A coffee table's top is 22 mm MDF and spans 1014 between the inner faces of its two ends. Under 500 N, spread, it would sag about 5 mm by itself; 3 mm is allowed. This panel has to stiffen it and also close off the open compartment at half its depth.

Its place is on the table's centre line. The shelf's upper face is 203 above the floor and the top's underside is at 361. The shelf is 15 thick, and is supported from below at mid-length. The front side is what people see from the sofa; the rear compartment is seen much less. The table arrives flat and is closed with a screwdriver, in heated rooms. Quantity: 600 a year.

Standing on edge, a thin board is stiff. MDF 15 thick and 158 high has 15 x 158³ / 12 = 4.9 million mm⁴. Carrying all 500 N between the ends, with no help from the shelf, it sags about 0.6 mm at 2,500 MPa. Nothing thicker is needed.

It is a plain rectangle, 1014 x 158, routed and lacquered black. Two cams, 256 either side of the middle, hold the top down on it. One cam and one dowel at each end, 64 apart, fix it to the ends and stop it turning. All cam bores are in the rear face, so the side seen from the sofa stays plain.

Below, two dowels locate it on the shelf. This joint needs no cams, because the load presses it shut.

The model, in OpenSCAD:

```openscad
// Partition, drawn lying flat. The origin is the middle of its rear face; in the table +Z points to the rear and +Y up.

$fn = 96;

LENGTH = 1100;
HEIGHT = 390;
TOP_T = 22;
GLASS_T = 4;
GLASS_BED = 3;
OVERHANG = 25;
END_T = 18;
BOARD = 15;
SHELF_Z = 203;  // the partition stands on the centre line
PITCH = 32;
CAM_D = 15;
CAM_H = 12;
CAM_BACK = 34;
AXIS = BOARD / 2;
DOWEL_D = 8;
DOWEL_L = 30;
DOWEL_IN = 10;
PARTITION_CAM_X = 256;
INNER_L = LENGTH - 2 * (OVERHANG + END_T);
TOP_Z = HEIGHT - GLASS_T - GLASS_BED - TOP_T;
NICHE_H = TOP_Z - SHELF_Z;

length = INNER_L;
width = NICHE_H;
thickness = BOARD;
dowel_depth = DOWEL_L - DOWEL_IN + 1;
cam_x = length / 2 - CAM_BACK;
cam_y = width / 2 - CAM_BACK;
eps = 0.01;

// Bore along +Z from the origin, opened by eps below it
module bore(d, depth) {
    translate([0, 0, -eps])
        cylinder(d = d, h = depth + eps);
}

// Bolt and dowel bores in the left end
module end_bores() {
    translate([-length / 2, -PITCH, -AXIS])
        rotate([0, 90, 0])
            bore(DOWEL_D, CAM_BACK);
    translate([-length / 2, PITCH, -AXIS])
        rotate([0, 90, 0])
            bore(DOWEL_D, dowel_depth);
}

difference() {
    translate([-length / 2, -width / 2, -thickness])
        cube([length, width, thickness]);

    // Dowels into the shelf
    for (x = [-PARTITION_CAM_X, PARTITION_CAM_X])
        translate([x, -width / 2, -AXIS])
            rotate([-90, 0, 0])
                bore(DOWEL_D, dowel_depth);

    // Bolts from the top board
    for (x = [-PARTITION_CAM_X, PARTITION_CAM_X])
        translate([x, width / 2, -AXIS])
            rotate([90, 0, 0])
                bore(DOWEL_D, CAM_BACK);

    end_bores();
    mirror([1, 0, 0])
        end_bores();

    // Cams
    for (p = [
        [-PARTITION_CAM_X, cam_y],
        [PARTITION_CAM_X, cam_y],
        [-cam_x, -PITCH],
        [cam_x, -PITCH]
    ])
        translate([p[0], p[1], 0])
            rotate([180, 0, 0])
                bore(CAM_D, CAM_H);
}
```
